- Closes the service opening in a servo motor's connector box and carries the brake's receptacle.
- Datum: centre of the opening; x across the motor.
- Four pads with M3 threads, 38 apart across and 18.4 along. A sponge gasket round the opening is squeezed between them.
- Opening: 32.6 × 14.6 with round ends.
- Receptacle at x = 9: M10 × 0.75 neck, 7 long, with a flat 4.3 from its axis on the side of the lid's centre. Its nut, 12 across flats and 2.5 thick, goes below; an O-ring seals under its 14.6 mm shell above. It must not turn when the plug is twisted.
- Along the motor there are 27 mm between a tower in front and the box's rear edge. The box is 46.5 wide at its foot and 45.7 at its top.
- Water jets outside. 20,000 a year.

A flat plate is enough, so the lid is pierced and blanked from 5052-H32 sheet, then tumbled and painted. A casting would add a die for no gain in shape.

The sheet is 2 mm thick: stiff enough between pads 38 mm apart, where 100 N on the receptacle bends it by less than 0.2 mm, and with the 2.5 mm nut it uses 4.5 of the neck's 7 mm. At 45.6 × 26 the lid stays within the box and clear of the tower.

The receptacle's hole is a D, 10.2 across with its flat 4.4 from the centre. This gives 0.1 mm of play and takes the twist of the plug, so the nut need not. The hole lies at the centre of the opening's round end, where the nut has room all round.

The 3.4 mm screw holes leave 2.1 mm to the edges, just over the sheet's thickness, so they can be punched with the rest.

The part in CadQuery (millimetres):

```python
"""Box lid."""

import math

import cadquery as cq

CLEARANCE = {2.5: 2.9, 3: 3.4, 4: 4.5, 5: 5.5, 6: 6.6, 8: 9}
LID_W = 45.6
LID_L = 26
LID_T = 2
LID_SCREWS = (38, 18.4)
BRAKE_X = 9
PANEL_THREAD_D = 10
PANEL_FLAT = 4.3  # from the axis; it stops the receptacle turning in the lid


def flatted_round(play=0):
    """The brake receptacle's neck, or with play its D-hole"""
    r = PANEL_THREAD_D / 2 + play
    flat = PANEL_FLAT + play
    y = math.sqrt(r**2 - flat**2)
    return cq.Workplane("XY").moveTo(-flat, -y).threePointArc((r, 0), (-flat, y)).close()


result = (
    cq.Workplane("XY")
    .box(LID_W, LID_L, LID_T, centered=(True, True, False))
    .edges("|Z")
    .fillet(3.5)
    .faces(">Z")
    .workplane(origin=(0, 0, LID_T))
    .rarray(*LID_SCREWS, 2, 2)
    .hole(CLEARANCE[3])
    .cut(flatted_round(0.1).extrude(LID_T).translate((BRAKE_X, 0, 0)))
)
```
